Closes the gearbox of a toy-sized drive. Datum: output shaft axis at x = y = 0, the case's open rim at z = 0, up positive; mm.

- Rim: x −14.8 to 72.3, y ±14.8; inner walls at y = ±13.5.
- Screws 2.6 at (−17, 0), (44, ±17).
- Steady the 3.0 shaft, top z = 3.45, 149 rpm, greased. A gear is later pressed onto its lower end, so the shaft must be backed from above.
- Steady two fixed 2.0 pins at x = 15 and 29, tops z = 4.15.
- Gear hubs end at z = −0.05. Their gate marks, under 0.6 high, must touch nothing: 4.4 across on the shaft, 3.0 on the pins.
- Hold down a motor, x 45.5 to 70.5, upper flat z = −3.3.
- Close the 17 wide slot in the end wall down to z = −7.25; terminals pass below.
- Room above: 6 for x under 48, then 2.
- Yearly need: 200,000.

Three axes have to be steadied in line, and one moulding does that without any fitting. It is ABS, a 1.4 mm plate with everything drawn straight up or down.

The shaft's journal is a 3.1 mm bore, open at the top so that an anvil can reach the shaft during pressing. At 149 rpm, greased, steel in ABS needs no bush. The pins don't turn, so their seats are closer, 2.05 mm, and capped.

Each bore starts in a relief 0.6 mm deep and 0.3 mm wider than the gate mark below it. The hubs then run on the flat round it and keep their end play.

Two ribs, 10 mm long, reach down to the motor's flat. A tongue 16.7 mm wide fills the slot above the terminals. Lips 1.5 mm deep drop between the side walls and locate the lid before its three screws go in.

CAD program (CadQuery, mm):

```python
"""Gearcase lid. The case's rim, z = 0 in the brief, lies here at z = CASE_TOP = 41.05; x, y and the way up are the same."""

import math
import cadquery as cq

DRAFT = 1  # plate, bosses and motor ribs
RIB_DRAFT = 0.6  # tongue, screw holes and reliefs
WALL = 1.4  # plate
PLAY = 0.2  # brings the plate's edge in from the case's outline at its foot to its drafted rim, so that the two lie flush
JOURNAL_PLAY = 0.1  # greased bores that run on steel pins and shafts
LEAD_IN = 0.3
BOSS_D = 5.5
CLEAR_D = 2.9
SHAFT_D = 3
SHAFT_Z = (15.2, 44.5)
FIRST_PINION, SECOND_WHEEL = (0.5, 13, 0.3), (0.5, 43, -0.3)
SECOND_PINION, OUTPUT_WHEEL = (0.5, 12, 0.3), (0.5, 48, -0.3)
SECOND_X = OUTPUT_WHEEL[0] * (OUTPUT_WHEEL[1] + SECOND_PINION[1]) / 2
FIRST_X = SECOND_X + SECOND_WHEEL[0] * (SECOND_WHEEL[1] + FIRST_PINION[1]) / 2
GEAR_TOP = 41
FLOAT_UP = 0.05
GEAR_GATE_D, OUTPUT_GATE_D, GATE_RELIEF = 3, 4.4, (0.3, 0.6)  # the gate marks on the hubs run in reliefs of the lid: wider by, and deep
PIN_D, PIN_L, PIN_Z = 2, 14, 31.2  # dowel pins ISO 2338
PIN_SEAT = PIN_D + 0.05
MOTOR_FLATS = 15.1
MOTOR_L = 25
MOTOR_X, MOTOR_Z = FIRST_X + 16.5, 30.2
CASE_TOP = GEAR_TOP + FLOAT_UP
JOURNAL_TOP = SHAFT_Z[1] + 1.6
CASE_HALF, CASE_WALL, CASE_END = 15, 1.7, MOTOR_X + MOTOR_L + 2
CRADLE_X = (MOTOR_X + 5, MOTOR_X + 16)
TERMINAL_SLOT = 17
CASE_SCREWS = [(-17, 0), (44, 17), (44, -17)]


def lean(height, draft=RIB_DRAFT):
    """How far a drafted face moves over that height."""
    return abs(height) * math.tan(math.radians(draft))


def turned(*profile):
    """The solid that an outline of (radius, z) sweeps round the z axis."""
    return cq.Workplane("XZ").polyline(profile).close().revolve(360, (0, 0, 0), (0, 1, 0))


def post(d, start, end, draft=RIB_DRAFT):
    """A round post or bore, d across at z = start, that widens by its draft toward z = end."""
    return turned((0, start), (d / 2, start), (d / 2 + lean(end - start, draft), end), (0, end))


def bore(d, start, end):
    """A hole with a lead-in at its mouth, z = start."""
    return turned((0, start), (d / 2 + LEAD_IN, start), (d / 2, start + LEAD_IN), (d / 2, end), (0, end))


def block(wide, long, root, tip, draft=RIB_DRAFT, at=(0, 0)):
    """A rib or pocket, wide x long at z = root, that narrows by its draft toward z = tip."""
    less = 2 * lean(tip - root, draft)
    return (
        cq.Workplane("XY", origin=(at[0], at[1], root))
        .rect(wide, long)
        .workplane(offset=tip - root)
        .rect(wide - less, long - less)
        .loft(ruled=True)
    )


def case_outline(inset):
    """Round about the output gear, square behind the motor."""
    return (
        cq.Sketch()
        .rect(CASE_END + CASE_HALF - 2 * inset, 2 * (CASE_HALF - inset))
        .vertices(">X")
        .fillet(3 - inset)
        .reset()
        .vertices("<X")
        .fillet(CASE_HALF - inset - 0.5)
        .reset()
    )


top, pin_top, relief = CASE_TOP + WALL, PIN_Z + PIN_L, CASE_TOP + GATE_RELIEF[1]
lid = (
    cq.Workplane("XY", origin=((CASE_END - CASE_HALF) / 2, 0, CASE_TOP))
    .placeSketch(case_outline(PLAY))
    .extrude(WALL, taper=DRAFT)
)
for x, y in CASE_SCREWS:
    lid = lid.union(post(BOSS_D + 1, top, CASE_TOP, DRAFT).translate((x, y, 0)))
    lid = lid.cut(post(CLEAR_D, CASE_TOP, top).translate((x, y, 0)))

# The shaft's journal is open at the top, so that an anvil backs the shaft while the crown gear is pressed on.
journal = (0, SHAFT_D + JOURNAL_PLAY, JOURNAL_TOP, 0, OUTPUT_GATE_D)
seats = [(x, PIN_SEAT, pin_top + 1.6, 1.2, GEAR_GATE_D) for x in (SECOND_X, FIRST_X)]
for x, d, end, cap, gate_d in (journal, *seats):
    lid = lid.union(post(d + 2.8, end, CASE_TOP, DRAFT).translate((x, 0, 0)))
    lid = lid.cut(post(gate_d + GATE_RELIEF[0], relief, CASE_TOP).translate((x, 0, 0)))
    lid = lid.cut(bore(d, relief, end - cap).translate((x, 0, 0)))

for side in (-1, 1):  # lips that locate it between the walls
    lip_at = ((CASE_END + SECOND_X) / 2, side * (CASE_HALF - CASE_WALL - 0.5))
    lid = lid.union(block(CASE_END - SECOND_X - 6, 1.1, CASE_TOP, CASE_TOP - 1.5, 5, at=lip_at))
for x in CRADLE_X:  # ribs that hold the motor down
    lid = lid.union(block(1.2, 10, CASE_TOP, MOTOR_Z + MOTOR_FLATS / 2, DRAFT, at=(x, 0)))
lid = lid.union(block(1.3, TERMINAL_SLOT - 0.3, CASE_TOP, MOTOR_Z + 3.6, at=(CASE_END - 1, 0)))  # closes the slot over the terminals

result = lid
```
